For long rinsing jobs, a hand spray's squeezed lever has to be held down by a catch that the user flips over with a thumb. The catch pivots on the spray's body, in two facing blind holes, 3 mm in diameter and 4 mm deep, in flanks 23 mm apart. The lever is 13 mm wide and has a notch 2 mm wide and 0.8 mm deep across its back; when held, the notch lies 35 mm from the pivot axis. The lever then pulls on the catch with about 90 N along that line. The catch must go on and come off without tools or loose pieces, in a wet place, on 3,000 sprays a year.

A bent wire loop can be pivot, arms and latch at once. It is 2.5 mm stainless spring wire, 301, formed on a CNC bender with 5 mm corner radii.

The ends turn inward and reach 3 mm into each hole. To fit it, each end is sprung out by 3 mm. That bends the wire to about 750 MPa, which spring wire gives back and soft wire would not.

The arms are 35 mm long and 32 mm apart between centres, so they clear the body by about 3 mm a side. The crossbar is thicker than the notch is wide, so it sits on the notch's two edges and can't slide along the lever. Half the pull acts 9.5 mm outside the lever's edge: 45 × 9.5 = 428 N·mm, and 428 / 1.53 = 280 MPa in the bar, far below what the wire bears.

CAD program (FreeCAD, mm):

```python
"""Hold ring. Spring wire, spread 6 mm and sprung into its holes. Swings over the squeezed lever and drops into its notch."""

import math

import FreeCAD as App
import Part
from FreeCAD import Vector

RING_WIRE = 2.5
RING_L = 35
RING_W = 32
RING_R = 5
RING_END = 8.5

y = RING_W / 2
m = RING_R * (1 - math.sqrt(0.5))  # inset of an arc's midpoint from its corner

p1 = Vector(0, RING_END, 0)
p2 = Vector(0, y - RING_R, 0)
p3 = Vector(0, y, -RING_R)
p4 = Vector(0, y, -RING_L + RING_R)
p5 = Vector(0, y - RING_R, -RING_L)
p6 = Vector(0, -y + RING_R, -RING_L)
p7 = Vector(0, -y, -RING_L + RING_R)
p8 = Vector(0, -y, -RING_R)
p9 = Vector(0, -y + RING_R, 0)
p10 = Vector(0, -RING_END, 0)

path = Part.Wire([
    Part.LineSegment(p1, p2).toShape(),
    Part.Arc(p2, Vector(0, y - m, -m), p3).toShape(),
    Part.LineSegment(p3, p4).toShape(),
    Part.Arc(p4, Vector(0, y - m, -RING_L + m), p5).toShape(),
    Part.LineSegment(p5, p6).toShape(),
    Part.Arc(p6, Vector(0, -y + m, -RING_L + m), p7).toShape(),
    Part.LineSegment(p7, p8).toShape(),
    Part.Arc(p8, Vector(0, -y + m, -m), p9).toShape(),
    Part.LineSegment(p9, p10).toShape(),
])

profile = Part.Wire(Part.makeCircle(RING_WIRE / 2, p1, Vector(0, 1, 0)))

result = path.makePipeShell([profile], True, False)
Part.show(result)
```
